- The sounding plate of a steel-string guitar, glued on the rim. It carries the bridge.
- Datum: tail end and middle line of a body 480 mm long and 396 mm wide.
- A 1.5 mm edging with its glue runs round the outside.
- Bridge: six string pins, 10.8 mm apart, in a row 176.2 mm from the tail. Each tapers 3 degrees and is 5.7 mm thick at the bridge's upper face, 7.5 mm above the plate. Strings up to 1.35 mm pass beside the pins. Inside, under the bridge, a 3 mm maple bridge plate is glued on, and the pins go through it too.
- Strings: 800 N, 11 mm above the plate, for years.
- Neck: a tenon 20 mm wide reaches 25 mm in from the neck end, under a fingerboard 55 mm wide.
- The air opening also admits a hand tool for the neck. Braces leave it a field 102 mm wide, from 284 to 391 mm.
- Humidity 35 to 65%. The shop curves sheet in one direction only.
- 20,000 a year.

The humidity range argues against solid wood, which would shrink across its width while the rim holds it. I choose plywood, 3 mm thick, and leave the 9 N m from the strings to the braces.

The plate is arched across its width to a 9 m radius, about 2.2 mm of rise at the widest point. It starts crowned, so some sinking under load does not leave it hollow. It is laser-cut oversize, formed, routed for its holes and trimmed on the closed body, 1.55 mm inside the outline to make room for the edging.

The soundhole is 100 mm, centred 335 mm from the tail, which fills the free field. The pin holes carry on the bridge's taper, and a 2 mm slot ahead of each takes the string. At the neck a notch 22 mm wide and 29 mm long clears the tenon, and the fingerboard hides it.

The model, in CadQuery:

```python
"""Top."""

from math import pi, radians, sin, sqrt, tan
import cadquery as cq

SCALE = 645
JOINT_FRET = 14
GLUE = 0.05
BODY_L = 480
RIM = [(0, 0), (75, 0), (175, 21), (211, 146), (132, 283), (148, 392), (137, 467), (70, BODY_L), (0, BODY_L)]  # corners of the half outline
RIM_R = [350, 90, 165, 130, 220, 54, 250]  # radius at each corner, from the tail
TOP_T, TOP_R = 3, 9000  # arched across its width only
BINDING_T = 1.5
HOLE_D, HOLE_Y = 100, BODY_L - 145  # its rosette is a printed transfer
PLATE_T = 3
TENON_W = 20
TENON_L = 25
MORTISE_W = TENON_W + 1
BRIDGE_H = 7.5
SPREAD, COMP_BASS, COMP_TREBLE = 54, 5, 2  # string spread and added length
PIN_BACK = 13
PIN_D = 5.7
PIN_TAPER = 3
PIN_GRIP = 0.04
STRING_AT = 3.6
STRING_W = 2


def fret(n):
    """How far fret n lies from the nut."""
    return SCALE * (1 - 2 ** (-n / 12))


NUT_Y = BODY_L + fret(JOINT_FRET)
SADDLE_Y = NUT_Y - SCALE - (COMP_BASS + COMP_TREBLE) / 2
ACROSS = [i / 5 - 0.5 for i in range(6)]
PINS = [(SPREAD * a, SADDLE_Y - PIN_BACK) for a in ACROSS]
REBATE = BINDING_T + GLUE
STACK = BRIDGE_H + TOP_T + PLATE_T


def top_z(x, down=0):
    """Height at x of the arch that lies so far down from the top's outer face."""
    return sqrt((TOP_R - down) ** 2 - x * x) - TOP_R


def arched_sheet():
    x = BODY_L / 2
    return (
        cq.Workplane("XZ", origin=(0, -20, 0))
        .moveTo(-x, top_z(x))
        .threePointArc((0, top_z(0)), (x, top_z(x)))
        .lineTo(x, top_z(x, TOP_T))
        .threePointArc((0, top_z(0, TOP_T)), (-x, top_z(x, TOP_T)))
        .close()
        .extrude(-BODY_L - 40)
    )


def outline(inset=0):
    half = RIM[1:-1]
    corners = [cq.Vector(x, y) for x, y in half + [(-x, y) for x, y in reversed(half)]]
    radii = RIM_R + RIM_R[::-1]
    wire = cq.Workplane("XY").moveTo(*RIM[0])
    for i, (corner, r) in enumerate(zip(corners, radii)):
        back = (corners[i - 1] - corner).normalized()
        ahead = (corners[(i + 1) % len(corners)] - corner).normalized()
        inward = (back + ahead).normalized()
        angle = back.getAngle(ahead) / 2
        reach = r / tan(angle)
        start = corner + back * reach
        middle = corner + inward * (r / sin(angle) - r)
        end = corner + ahead * reach
        wire = wire.lineTo(start.x, start.y).threePointArc((middle.x, middle.y), (end.x, end.y))
    wire = wire.close()
    return wire.offset2D(-inset) if inset else wire


def pin_radius(depth):
    return PIN_D / 2 - depth * tan(radians(PIN_TAPER / 2))


# One taper through bridge, top and plate, which a ball end passes and by which the pins line the three up for gluing; a slot ahead of it takes the string.
pin_taper = cq.Solid.makeCone(pin_radius(STACK) - PIN_GRIP / 2, (PIN_D - PIN_GRIP) / 2, STACK)
pin_holes = cq.Workplane("XY", origin=(0, 0, BRIDGE_H - STACK)).pushPoints(PINS).eachpoint(pin_taper)
string_slots = (
    cq.Workplane("XY", origin=(0, 0, BRIDGE_H - STACK))
    .pushPoints([(x, y + STRING_AT / 2) for x, y in PINS])
    .slot2D(STRING_AT + STRING_W, STRING_W, 90)
    .extrude(STACK)
)

mortise = (
    cq.Workplane("XY", origin=(0, BODY_L, 0))
    .box(MORTISE_W + 1, 2 * (TENON_L + 4), 8 * TOP_T)
    .edges("|Z")
    .fillet(4)
)
sound_hole = cq.Workplane("XY", origin=(0, HOLE_Y, 0)).circle(HOLE_D / 2).extrude(4 * TOP_T, both=True)

result = (
    outline(REBATE)
    .extrude(3 * TOP_T, both=True)
    .cut(mortise)
    .intersect(arched_sheet())
    .cut(sound_hole)
    .cut(pin_holes)
    .cut(string_slots)
)
```
